Design the ceiling of the scanner slot in the end wall of a driverless carrier; it also carries the scanner. The slot's upper edge is 162 mm above the ground. The end wall is 2 mm thick, its outer face 750 mm from the vehicle's middle, on a body 980 mm wide with 110 mm corner radii. An upright wall closes the slot's back at 670 to 672 mm. The scanner weighs 0.25 kg and stands above the ceiling on a bracket, its axis 700 mm from the middle. Only its round hood, 50 mm across, reaches down into the slot. The bracket's two M4 fixings lie 48 mm to either side of that axis, and a fitter reaches them only from above. Nothing else may hang into the scanner's view. We build 300 a year.

With a quarter of a kilogram to carry, 2 mm DC01 is enough. The part is laser-cut flat, welded behind the end wall and coated with the shell. Its edge follows the wall's inside with a 0.2 mm gap for fitting, and its back edge, at 664 mm, leaves 6 mm behind the slot's back wall for the weld.

The hood passes through a 54 mm hole, which gives it 2 mm all round. The steel ahead of that hole is still about 21 mm wide.

The fixings can be reached only from above, so I use self-clinching M4 studs, pressed into two 4 mm holes from below. Their heads end flush with the underside, so the scanner's view stays clear, and the fitter needs just one spanner. The studs are masked when the shell is coated.

CAD program (CadQuery, mm):

```python
"""Slot roof. x and y start at the vehicle's middle, with the end wall toward -y; z = 0 is the underside, 162 mm above the ground."""

import cadquery as cq

SHEET = 2
WELD_GAP = 0.2
STUD_HOLE = 4
LENGTH, WIDTH, CORNER_R = 1500, 980, 110
SHELF_Y = 664
SCANNER_Y = 700
SCANNER_HOLE = 54
SCANNER_FOOT_X = 48
SIDES = (1, -1)


def end_plate(outer, back, thickness):
    """The front of the body's plan up to y = -back, offset inward and extruded."""
    behind = (
        cq.Workplane("XY", origin=(0, -back, 0))
        .box(2 * WIDTH, 2 * LENGTH, thickness, centered=(True, False, False))
    )
    return (
        cq.Workplane("XY")
        .rect(WIDTH - 2 * outer, LENGTH - 2 * outer)
        .extrude(thickness)
        .edges("|Z")
        .fillet(CORNER_R - outer)
        .cut(behind)
    )


roof = (
    end_plate(SHEET + WELD_GAP, SHELF_Y, SHEET)
    .faces(">Z")
    .workplane(origin=(0, 0, 0))
    .pushPoints([(0, -SCANNER_Y)])
    .hole(SCANNER_HOLE)
    .pushPoints([(s * SCANNER_FOOT_X, -SCANNER_Y) for s in SIDES])
    .hole(STUD_HOLE)
)

result = roof
```
